In a small quadcopter's rotor drive this wheel must turn the shaft at one sixth of the motor's speed, at up to 6,000 rpm and 7 mN m, quietly and without grease. With heights from the lower end of its hub, where the shaft's 3.2 mm head bears, it is pressed on a knurled 1.97 mm shaft and runs with its upper end, at 7.6 mm, against a thrust washer under 0.52 N of lift. The pinion has 11 teeth of module 0.3, 20 degrees and +0.3 profile shift, stands 11.55 mm away and spans 3.1 to 6.3 mm; a wall of 10.6 mm radius surrounds the wheel above 4.6 mm, the motor's stop hangs over the rim at 6.3 mm, and 200,000 wheels are needed a year.

Six to one from 11 teeth means 66. A profile shift of -0.3 balances the pinion's +0.3 and keeps the centres at 0.3 × 77 / 2 = 11.55 mm. The tips then reach 10.1 mm radius, 0.5 mm inside the wall.

Acetal runs dry against a metal pinion and moulds fine teeth. The tooth force is 7 / 9.9 = 0.71 N, so a 2.2 mm face is enough. It sits at 3.6 to 5.8 mm, and the pinion overlaps it by 0.5 mm on both sides. Each tooth is thinned by 0.05 mm for backlash.

Six spokes, 1.9 mm wide and 1.3 mm thick, join rim and hub and save mass. The hub is 5 mm across and grips the shaft over nearly its whole 7.6 mm, with a 1.93 mm bore. Three small gates feed its lower end outside the shaft's head, so no scar lies on a face that sets the end play.

The model, in FreeCAD:

```python
"""Main gear. Its axis is z, and z = 0 lies 13.3 mm above the lower end of its hub."""

import math
import FreeCAD as App
import Part
from FreeCAD import Vector

MODULE = 0.3
GEAR_TEETH = 66
SHIFT, BACKLASH = 0.3, 0.05  # the backlash comes off each wheel's teeth
GEAR_Z, GEAR_T, GEAR_RIM_R = -9.7, 2.2, 7.6
GEAR_WEB_R, GEAR_SPOKES, GEAR_SPOKE_W = 4.4, 6, 1.9
GEAR_HUB_D, GEAR_HUB_LOW, GEAR_HUB_TOP = 5, -13.3, -5.7
SHAFT_D = 2
SHAFT_PLAY = 0.03
KNURL_PRESS = 0.04
HUB_BORE = SHAFT_D - SHAFT_PLAY - KNURL_PRESS


def tan(degrees):
    return math.tan(math.radians(degrees))


def post(d, z0, z1, draft):
    """A round boss or pin of diameter d at z0, which narrows toward z1; a negative draft widens it."""
    base, direction = Vector(0, 0, z0), Vector(0, 0, 1 if z1 > z0 else -1)
    if not draft:
        return Part.makeCylinder(d / 2, abs(z1 - z0), base, direction)
    return Part.makeCone(d / 2, d / 2 - abs(z1 - z0) * tan(draft), abs(z1 - z0), base, direction)


def teeth(count, shift, z):
    """The outline of a spur wheel with 20 degree involute teeth, one of them on +x, as a face at height z."""
    pitch, alpha = MODULE * count / 2, math.radians(20)
    base, tip, root = pitch * math.cos(alpha), pitch + MODULE * (1 + shift), pitch - MODULE * (1.25 - shift)
    start = max(base, root)

    def involute(a):
        return math.tan(a) - a

    def half(r):
        thickness = MODULE * (math.pi / 2 + 2 * shift * math.tan(alpha)) - BACKLASH
        return thickness / (2 * pitch) + involute(alpha) - involute(math.acos(min(base / r, 1)))

    def at(r, side, k):
        angle = 2 * math.pi * k / count + side * half(r)
        return Vector(r * math.cos(angle), r * math.sin(angle), z)

    edges = []
    for k in range(count):
        if root < base:
            edges.append(Part.makeLine(at(root, -1, k), at(start, -1, k)))
        edges.append(Part.Arc(at(start, -1, k), at((start + tip) / 2, -1, k), at(tip, -1, k)).toShape())
        edges.append(Part.makeLine(at(tip, -1, k), at(tip, 1, k)))
        edges.append(Part.Arc(at(tip, 1, k), at((start + tip) / 2, 1, k), at(start, 1, k)).toShape())
        if root < base:
            edges.append(Part.makeLine(at(start, 1, k), at(root, 1, k)))
        edges.append(Part.makeLine(at(root, 1, k), at(root, -1, (k + 1) % count)))
    return Part.Face(Part.Wire(edges))


gear = teeth(GEAR_TEETH, -SHIFT, GEAR_Z).extrude(Vector(0, 0, GEAR_T))

# windows between the spokes
windows = post(GEAR_RIM_R * 2, GEAR_Z, GEAR_Z + GEAR_T, draft=0).cut(
    post(GEAR_WEB_R * 2, GEAR_Z, GEAR_Z + GEAR_T, draft=0))
spoke = Part.makeBox(GEAR_RIM_R + 1, GEAR_SPOKE_W, GEAR_T, Vector(-0.5, -GEAR_SPOKE_W / 2, GEAR_Z))
for k in range(GEAR_SPOKES):
    windows = windows.cut(spoke.rotated(Vector(0, 0, 0), Vector(0, 0, 1), 30 + 360 * k / GEAR_SPOKES))
gear = gear.cut(windows)

# hub
gear = gear.multiFuse([
    post(GEAR_HUB_D, GEAR_Z, GEAR_HUB_LOW, draft=2),
    post(GEAR_HUB_D, GEAR_Z + GEAR_T, GEAR_HUB_TOP, draft=2),
]).removeSplitter()

# recess in the upper side, around the hub
recess = post(GEAR_RIM_R * 2 + 1, GEAR_Z + GEAR_T, GEAR_Z + 1.3, draft=5).cut(
    post(GEAR_HUB_D + 0.6, GEAR_Z, GEAR_HUB_TOP, draft=0))
gear = gear.cut(recess)

# bore, with a lead-in at its lower end
gear = gear.cut(post(HUB_BORE, GEAR_HUB_LOW, GEAR_HUB_TOP, draft=0))
gear = gear.cut(post(HUB_BORE + 0.6, GEAR_HUB_LOW, GEAR_HUB_LOW + 0.4, draft=45))

result = gear.removeSplitter()
Part.show(result)
```
